Long lift cylinders stand behind a forklift mast. Near its top, each barrel passes through a small horizontal stay that is fixed to the mast only at its outer end. The stay's rear edge needs support from the heavy tie above it.

Sideways from the mast's centreline, and down from the tie's underside:
- The tie's rear edge is straight to about 224 mm out, then curves away forward.
- The stay is 25.4 mm thick, with its underside 155 mm down. Its rear edge is 9.5 mm ahead of the tie's, and straight from 160 to 273 mm out.
- The barrel's rear is 20 mm ahead of the tie's rear edge. Its thicker neck starts 8 mm down and runs up through the tie; the neck's rear is 15.6 mm ahead of that edge.
- Side force from the barrel: 1 kN, fore or aft.
- Leave the middle, within 100 mm of the centreline, free for hoses.
- 300 a year; the same part must serve both sides.

The stay's rear edge is 9.5 mm ahead of the tie's. A flat plate of 9.53 mm fills exactly that step: its top edge welds under the tie, and its front face lies against the stay. It needs no bend, and turned round it serves the other side. It is laser-cut from S355.

The lower end spans 170 to 270 mm, on the straight part of the stay's edge, and finishes level with the stay's underside. The top spans 110 to 235 mm. It stops there because the tie's rounded corner soon leaves nothing to weld to. The inner edge therefore slopes, and still keeps out of the hoses' space.

If the plate took the whole 1 kN alone, about 142 mm below the tie, the stress at its top would be 1,000 x 142 / (125 x 9.53² / 6) = 75 MPa. The barrel, ahead of the plate, keeps a gap of about 11 mm. Its neck, in the top 8 mm, keeps only 15.6 - 9.5 = 6 mm, so the weld along the front of the plate's top must stay clear of it.

The part in CadQuery (millimetres):

```python
"""Stay plate.

x runs outward from the mast's centreline, and z upward from the floor: the tie's underside is at z = 3150.
The front face lies on y = 0.
"""

import cadquery as cq

T10 = 9.53
HEAD_TIE_Z = 3150
STAY_Z = 2995

result = (
    cq.Workplane("XZ")
    .polyline([(110, HEAD_TIE_Z), (170, STAY_Z), (270, STAY_Z), (270, HEAD_TIE_Z - 40), (235, HEAD_TIE_Z)])
    .close()
    .extrude(T10)
    .edges(cq.selectors.NearestToPointSelector((170, -T10 / 2, STAY_Z)))
    .fillet(10)
)
```
